A robot's forearm is two side plates with chains running between them. Two cross pieces, one half way along and one near the wrist, hold the plates apart and square. One design should serve both places; that makes 300 a year.
- Inner faces of the plates: 64.3 mm apart.
- Each plate has two countersunk holes for M4 x 16 screws, 7 mm above and below the centre line; the screws reach 9.65 mm past its inner face.
- Chains run 25 mm either side of the middle. Their straight runs leave 17.3 mm free above and below the centre line.
- Half way along, a 4 mm cable, with a 6.2 x 4 mm plug on it, and a 4 mm air tube pass through the middle and must not chafe.
- Near the wrist a finger guard is fixed to the front face by two M3 screws, 11 mm either side of the middle.
- 8 mm is free either side of the mid-plane.
- Worst tool load: 30 N, 94 mm beyond the wrist end's spacer.

A plain block does it: 64.3 x 24 x 10 mm in 6061. The length is the plates' distance, and both ends are milled square because they set the forearm's alignment. At 24 mm high it stays 5.3 mm clear of the chains above and below, and still spreads each pair of screws 14 mm apart, so that the plates can't rock on it.

The M4 threads run in from the ends, 11 mm deep for the 9.65 mm of screw. In 10 mm of thickness they keep 3 mm of metal on each side.

A 14 mm hole through the middle takes a slit nylon bush with an 11 mm bore, which passes the plug and then holds cable and tube off the metal. The two M3 threads for the guard stand 2.5 mm clear of that hole.

Every spacer gets all the holes. The block is symmetrical, so it can't be fitted the wrong way round, and there is one part to stock.

The model, in build123d:

```python
"""Forearm spacer. z runs along the forearm, x across it; the gripper's lead and the air tube pass through the rear one, the front one takes the finger guard."""

from build123d import *

PITCH = {2.5: 0.45, 3: 0.5, 4: 0.7, 5: 0.8, 12: 1}
RUN_OUT = 3  # pitches of core hole under a blind thread
SPACER_THREAD = 11
PLATE_T = 6.35
FORE_OUT = 38.5
FORE_IN = FORE_OUT - PLATE_T
FINGER_SCREW = 11
SPACER_T = 10
FORE_SPACER_W = 24
FORE_SPACER_SCREW = 7
FORE_SPACER_HOLE = 14
TOP = (Align.CENTER, Align.CENTER, Align.MAX)


def on_top(spots, z):
    """Places on a face that looks up."""
    return [Location((x, y, z)) for x, y in spots]


def facing(at, way):
    """A place on a face that looks along way."""
    return Plane(at, z_dir=way).location


def hole(d, depth):
    Cylinder(d / 2, depth, align=TOP, mode=Mode.SUBTRACT)


def tapped(d, depth):
    """A blind thread, with its core hole."""
    hole(d, depth)
    hole(d - PITCH[d], depth + RUN_OUT * PITCH[d])


FORE_SPACER_THREADS = [facing((side * FORE_IN, y, 0), (side, 0, 0)) for y in (FORE_SPACER_SCREW, -FORE_SPACER_SCREW) for side in (1, -1)]
FINGER_HOLES = [(side * FINGER_SCREW, 0) for side in (1, -1)]

with BuildPart() as spacer:
    Box(2 * FORE_IN, FORE_SPACER_W, SPACER_T)
    Hole(FORE_SPACER_HOLE / 2)
    with Locations(*FORE_SPACER_THREADS):
        tapped(4, SPACER_THREAD)
    with Locations(*on_top(FINGER_HOLES, SPACER_T / 2)):
        hole(3, SPACER_T)

result = spacer.part
```
